- Right side member of a gantry router's bed; it carries a gantry rail and one edge of the table.
- Datum: x from the bed's centre, y from its rear end, z from the floor.
- Ends: cross beams, 120 × 210 × 5 mm steel tubes, at y 0–120 and 3,230–3,350.
- Below, at z 425: legs at y 285–485 and 2,680–2,880, and a post at y 1,575.
- On top, at z 635: table tube x 770–830; rail pad x 835–875, y 25–3,325.
- Outer face, x 880: rack pad z 603–628; buffer brackets (four M5, 24 × 34 mm) at y 24 and 3,216, z 570; sensor target (two M4, 20 mm apart) at y 3,103, z 572; stay (M5) at y 2,030, z 450.
- Inner face: cross tube at y 510–570, z 535–635; five M4 cable mounts, z 490, from y 800 every 495 mm.
- Load: 1.4 kN on the rail; dip at most 0.1 mm.
- 150 a year.

Stiffness between the legs decides the section. The beam is a 120 × 210 × 5 mm S235 tube, sawn, welded into the bed, stress-relieved, then tapped, the outer face on the portal mill and the inner face by hand, and painted.

- **210 mm high:** this uses all the height between legs and rail. Over the 2,195 mm gap the dip is 1,400 × 2,195³ / (48 × 210,000 × 19.3 × 10⁶) = 0.08 mm, without the post's help. A tube 160 mm high would dip 0.15 mm. 210 × 120 mm is not a stock size, so the tube as drawn must be rolled to order. The nearest in stock, 200 × 120 × 5 mm, would dip 0.09 mm, which is still within 0.1 mm, so it should take this one's place. The bed's other 210 mm tubes must then be 200 mm high too, the legs and posts 10 mm taller and the rotary axis's pedestals 10 mm lower.
- **120 mm wide:** the 60 mm table tube and the 40 mm rail pad fit side by side on top.
- **Mitred ends:** the outer face keeps its full 3,350 mm, which the rear buffer bracket needs, and no tube end stays open.
- **5 mm wall:** nobody can reach inside to hold a nut, so the screws go into the wall. An M5 thread gets about six turns.
- **Tapping last:** welding and heating would shift holes made earlier. Only one is drilled small beforehand, to let hot air out of the closed tubes. The five holes for cable mounts are tapped by hand, because the table's cross tubes and the front leg keep the mill's head away from them.

The part in build123d (millimetres):

```python
"""Right beam. The origin is the middle of the tube: x 820, y 1675, z 530 from the bed's datum."""

from itertools import accumulate
from math import cos, degrees, pi, sin
from build123d import *

RIGHT, LEFT, FRONT, REAR, UP, DOWN = (1, 0, 0), (-1, 0, 0), (0, 1, 0), (0, -1, 0), (0, 0, 1), (0, 0, -1)
CUT = Mode.SUBTRACT


def pair(reach, about=0):
    return (about - reach, about + reach)


def row(first, step, count):
    return tuple(first + step * k for k in range(count))


def grid(xs, ys, zs):
    """Every point of these coordinates; each is one number or several."""
    xs, ys, zs = (v if isinstance(v, (tuple, list)) else (v,) for v in (xs, ys, zs))
    return [(x, y, z) for x in xs for y in ys for z in zs]


BED_HALF, BED_LENGTH, BED_TOP = 880, 3350, 635
BED_TUBE = (120, 210, 5)
BED_MID_Z = BED_TOP - BED_TUBE[1] / 2
TIE_TUBE, TIE_Y = (60, 100, 4), 540  # under the tray's front edge
SHELF_TOP = 118
APRON_SHEET = 4
BLOCK_HEIGHT = 30
PAD = 10
TOOTH_PITCH = 5
PINION_TEETH = 20
PINION_R = PINION_TEETH * TOOTH_PITCH / (2 * pi)
RACK_DROP = 25  # from a reducer's mounting face to the seat of its rack
Y_RAIL_Z = BED_TOP + PAD
Y_RACK_Z = 601.5
BUFFER_FOOT = (54, 62, 10)
BUFFER_LENGTH = 25
BUFFER_HOLES = grid(pair(17), (-26, -50), BUFFER_FOOT[2])
Y_BUFFER_Y, Y_BUFFER_Z = (62, 3178), 570
DOG = (18, 36, 15)
DOG_HOLES = grid(0, pair(10), DOG[2])
SENSOR_EYE = 9
LEFT_GUARD_HOLES = grid(-781, row(205, 490, 7), BED_TOP)
TROUGH_X = (971, 1063)
TROUGH_SHEET = 4
TROUGH_MID = sum(TROUGH_X) / 2
LID_TOP = 205
STAY_Y = 2030
STAY_HOLES = ((BED_HALF, 450), (1030, LID_TOP))
Y_CHAIN = dict(links=34, pitch=70, width=76, height=45, bar=40, pivot=(18, 12), radius=150, least=105, fixed=(1910, SHELF_TOP + TROUGH_SHEET), moving=(1158, 455), screws=pair(19))  # fixed: on the trough's floor; moving: the last pin
Y_CHAIN_TIES, X_CHAIN_TIES = (95, 85), (65, 64)  # from the first and the last pin to the ties that take the strain
ROTARY_X = -610
REDUCER_PLATE = 15
GANTRY_Y = 1305
BEAM_Z = 1096
BEAM_TUBE = (160, 240, 6)
BEAM_BACK, BEAM_FRONT = pair(BEAM_TUBE[0] / 2)
BEAM_UNDER, BEAM_TOP = pair(BEAM_TUBE[1] / 2)
UPRIGHT_X = 895
UPRIGHT_Z = Y_RAIL_Z + BLOCK_HEIGHT
UPRIGHT_WALL = 20
Y_PINION_Z = Y_RACK_Z - PINION_R
Y_STRIKE = 148
Y_SENSOR_AT = (-23, 103)
X_RACK_Y = 41.5
X_TROUGH_WIDTH = 90
X_TROUGH_Z = (-112, -81)
X_CHAIN = dict(links=27, pitch=45, width=70, height=30, bar=25, pivot=(12, 8), radius=110, least=58, fixed=(-111, BEAM_Z + X_TROUGH_Z[0] + TROUGH_SHEET), moving=(124, 1226), screws=pair(7, 16))
X_CHAIN_Y = GANTRY_Y + BEAM_BACK - X_TROUGH_WIDTH / 2
HEAD_X, HEAD_Y, HEAD_Z = 195, GANTRY_Y + BEAM_FRONT + PAD + BLOCK_HEIGHT, 960
CARRIAGE = (197, 20, 490)
HEAD_HALF = CARRIAGE[0] / 2
X_PINION = (0, GANTRY_Y + X_RACK_Y - PINION_R - HEAD_Y, BEAM_Z + BEAM_TOP + PAD + RACK_DROP - HEAD_Z)
ANGLE_Z = X_PINION[2] + REDUCER_PLATE
RISER = (30, 40)
SLIDE_Y = CARRIAGE[1] + RISER[1] + BLOCK_HEIGHT
SLIDE = 20
Z_PLATE = (95, 15)
ROTARY_TIE_Y, ROTARY_TIE_Z, TRAY_TIE_X, SETTER_TIE_X = row(800, 495, 5), 490, (-60, 480), (100, 600)
UPRIGHT_TIES = ((100, 40), (-85, 85))
Y_PLATE_TIES = grid(-2, pair(100), REDUCER_PLATE)
X_CABLE_Y = -233
Y_RANGE = (Y_BUFFER_Y[0] + BUFFER_LENGTH + Y_STRIKE - GANTRY_Y, Y_BUFFER_Y[1] - BUFFER_LENGTH - Y_STRIKE - GANTRY_Y)
HOME = 5  # an X or Y home sensor stands over the middle of its dog this far before the buffer; each sensor clears its dog by 2


def frame(at, z=UP, x=None):
    """A place whose z axis points along z."""
    x = x or (RIGHT if abs(Vector(z).X) < 0.99 else FRONT)
    return Location(Plane(origin=at, x_dir=x, z_dir=z))


def shifted(points, by, sign=1):
    return [tuple(Vector(p) + Vector(by) * sign) for p in points]


def carried(place, points):
    return [tuple((place * Pos(*p)).position) for p in points]


def rods(points, way, d, length, mode=Mode.ADD):
    with Locations(*[frame(p, way) for p in points]):
        Cylinder(d / 2, length, align=(Align.CENTER, Align.CENTER, Align.MIN), mode=mode)


def holes(points, way, d, depth, sink=None):
    """Holes that enter at the points; sink is a counterbore's diameter and depth."""
    rods(points, way, d, depth, CUT)
    if sink:
        rods(points, way, *sink, CUT)


def taps(places, d, depth, origin=(0, 0, 0)):
    """A hole under each of these places; origin is where the piece's own origin lies among them."""
    for place in places:
        holes([place.position - Vector(origin)], place.position - (place * Pos(*UP)).position, d, depth)


def outline(points):
    """A face through (u, v) or (u, v, corner radius)."""
    with BuildSketch(mode=Mode.PRIVATE) as sketch:
        Polygon(*[p[:2] for p in points], align=None)
        for u, v, radius in (p for p in points if len(p) == 3):
            fillet(sketch.vertices().sort_by_distance((u, v, 0))[0], radius)
    return sketch.sketch


def rounded(u, v, radius):
    return [(u[0], v[0], radius), (u[1], v[0], radius), (u[1], v[1], radius), (u[0], v[1], radius)]


def prism(axis, ends, shape, mode=Mode.ADD):
    """Extrudes an outline along an axis; its coordinates are (y, z), (x, z) or (x, y)."""
    plane = {"x": Plane.YZ.offset(min(ends)), "y": Plane.XZ.offset(-max(ends)), "z": Plane.XY.offset(min(ends))}[axis]
    extrude(plane * (outline(shape) if isinstance(shape, list) else shape), abs(ends[1] - ends[0]), dir=plane.z_dir, mode=mode)


def tube(axis, section, length):
    """Rectangular hollow section about the origin."""
    w, h, wall = section
    prism(axis, pair(length / 2), rounded(pair(w / 2), pair(h / 2), 1.6 * wall))
    prism(axis, pair(length / 2), rounded(pair(w / 2 - wall), pair(h / 2 - wall), 0.6 * wall), CUT)


def mitred_tube(axis, section, length, outward):
    """A side of a mitred frame; outward is the sign of its long face."""
    tube(axis, section, length)
    w, h = section[0] / 2, section[1]
    plan = [(outward * w, -length / 2), (outward * w, length / 2), (-outward * w, length / 2 - 2 * w), (-outward * w, 2 * w - length / 2)]
    prism("z", pair(h), plan if axis == "y" else [p[::-1] for p in plan], Mode.INTERSECT)


SIDES = (1, -1)  # right, left
ON_UPRIGHT = frame((UPRIGHT_WALL, 0, Y_PINION_Z - UPRIGHT_Z), RIGHT, UP)
HEAD = Pos(HEAD_X, HEAD_Y, HEAD_Z)
Y_BUFFERS = [frame((s * BED_HALF, y, Y_BUFFER_Z), (s, 0, 0), (0, 0, -s * toward)) for s in SIDES for y, toward in zip(Y_BUFFER_Y, SIDES)]
Y_DOGS = [frame((s * BED_HALF, GANTRY_Y + Y_SENSOR_AT[1] + Y_RANGE[1] - HOME, Y_PINION_Z + Y_SENSOR_AT[0] + SENSOR_EYE), (s, 0, 0), UP) for s in SIDES]


def underside(points):
    return [(x, y, 0) for x, y, _ in points]


def chain_holes(chain, z):
    """The two screws of a chain's end link, about its pin."""
    return grid(0.7 * chain["pitch"], chain["screws"], z * chain["height"] / 2)


def first_pin(chain):
    return chain["fixed"][0], chain["fixed"][1] + chain["height"] / 2


def headings(chain, travel=0.0):
    """How far each link has turned up from the trough when the moving end has gone so far: level, round the bend, then straight."""
    p, r, (u, z) = chain["pitch"], chain["radius"], first_pin(chain)
    goal = Vector(chain["moving"][0] + travel - u, chain["moving"][1] - z)
    ways = lambda level, turn: [min(max((p * (k + 0.5) - level) / r, 0), turn) for k in range(chain["links"])]
    reach = lambda *shape: Vector(-p * sum(map(cos, ways(*shape))), p * sum(map(sin, ways(*shape))))
    level, turn = (p * chain["links"] - pi * r - goal.X) / 2, 3
    for _ in range(12):  # Newton's method
        here = reach(level, turn)
        a, b, miss = (reach(level + 0.01, turn) - here) * 100, (reach(level, turn + 0.0001) - here) * 10000, goal - here
        level, turn = level + miss.cross(b).Z / a.cross(b).Z, turn + a.cross(miss).Z / a.cross(b).Z
    return ways(level, turn)


def chain_places(chain, plane):
    """The fixed end, every link and the moving end."""
    p, turns = chain["pitch"], headings(chain)
    pins = list(accumulate(turns, lambda pin, a: (pin[0] - p * cos(a), pin[1] + p * sin(a)), initial=first_pin(chain)))
    return [plane * Pos(u, 0, z) * Rot(0, degrees(a), 0) for (u, z), a in zip(pins[:1] + pins, [0, *turns, 0])]


X_LINKS = chain_places(X_CHAIN, Pos(0, X_CHAIN_Y, 0))
X_CHAIN_MOVING = carried(X_LINKS[-1], chain_holes(X_CHAIN, 1))
X_SPACER_AT = tuple((Vector(X_CHAIN_MOVING[0]) + Vector(X_CHAIN_MOVING[1])) / 2)
X_SPACER_TIE = (X_CHAIN["moving"][0] + X_CHAIN_TIES[1] - X_SPACER_AT[0], HEAD_Y + X_CABLE_Y - X_SPACER_AT[1], 0)
BED_INSIDE = BED_HALF - BED_TUBE[0]
TIES = {
    "apron": [frame((BED_HALF - APRON_SHEET, 3140, 300), LEFT, REAR)],
    "right beam": [frame(p, LEFT, REAR) for p in grid(BED_INSIDE, ROTARY_TIE_Y[::-1], ROTARY_TIE_Z)],
    "tray tie": [frame(p, REAR, LEFT) for p in grid(TRAY_TIE_X[::-1], TIE_Y - TIE_TUBE[0] / 2, BED_TOP - TIE_TUBE[1] / 2)],
    "rear beam": [frame((ROTARY_X, BED_TUBE[0], 470), FRONT, UP)],
    "front beam": [frame((800, BED_LENGTH, 500), FRONT, UP)] + [frame(p, UP, LEFT) for p in grid(SETTER_TIE_X[::-1], BED_LENGTH - 22, BED_TOP)],
    "trough": [frame((TROUGH_MID, Y_CHAIN["fixed"][0] + Y_CHAIN_TIES[0], Y_CHAIN["fixed"][1]), UP, REAR)],
    "bracket": [frame((TROUGH_MID - UPRIGHT_X, Y_CHAIN["moving"][0] + Y_CHAIN_TIES[1] - GANTRY_Y, Y_CHAIN["moving"][1] + Y_CHAIN["height"] / 2 - UPRIGHT_Z), DOWN, REAR)],
    "upright": [frame((UPRIGHT_WALL, *p), RIGHT, UP) for p in UPRIGHT_TIES],
    "sole": [frame((2, 0, 0), DOWN, FRONT)],
    "y plate": [ON_UPRIGHT * Pos(*p) for p in Y_PLATE_TIES],
    "x trough": [frame((X_CHAIN["fixed"][0] + X_CHAIN_TIES[0], HEAD_Y + X_CABLE_Y - GANTRY_Y, X_TROUGH_Z[0] + TROUGH_SHEET), UP, LEFT)],
    "spacer": [frame(Vector(X_SPACER_AT) + Vector(X_SPACER_TIE) - HEAD.position, DOWN, LEFT)],
    "x plate": [frame((82, -122, ANGLE_Z), UP, FRONT)],
    "carriage": [frame((s * HEAD_HALF, CARRIAGE[1] / 2, 140), (s, 0, 0), UP) for s in SIDES],
    "z plate": [frame((s * 62, 55, CARRIAGE[2] + Z_PLATE[1]), UP, FRONT) for s in SIDES],
    "slide": [frame((0, SLIDE_Y + SLIDE, 338), FRONT, LEFT)],
}


def side_beam_at(side):
    return (side * (BED_HALF - BED_TUBE[0] / 2), BED_LENGTH / 2, BED_MID_Z)


side = 1

k = SIDES.index(side)
tapped = [p for place in Y_BUFFERS[2 * k:2 * k + 2] for p in carried(place, underside(BUFFER_HOLES))]
small = carried(Y_DOGS[k], underside(DOG_HOLES))
with BuildPart() as part:
    mitred_tube("y", BED_TUBE, BED_LENGTH, side)
    holes(shifted(tapped, side_beam_at(side), -1), (-side, 0, 0), 5, BED_TUBE[2])
    holes(shifted(small, side_beam_at(side), -1), (-side, 0, 0), 4, BED_TUBE[2])
    if side > 0:
        holes(shifted(grid(BED_HALF, STAY_Y, STAY_HOLES[0][1]), side_beam_at(side), -1), LEFT, 5, BED_TUBE[2])
        taps(TIES["right beam"], 4, BED_TUBE[2], side_beam_at(side))
    else:
        holes(shifted(LEFT_GUARD_HOLES, side_beam_at(side), -1), DOWN, 5, BED_TUBE[2])

result = part.part
```
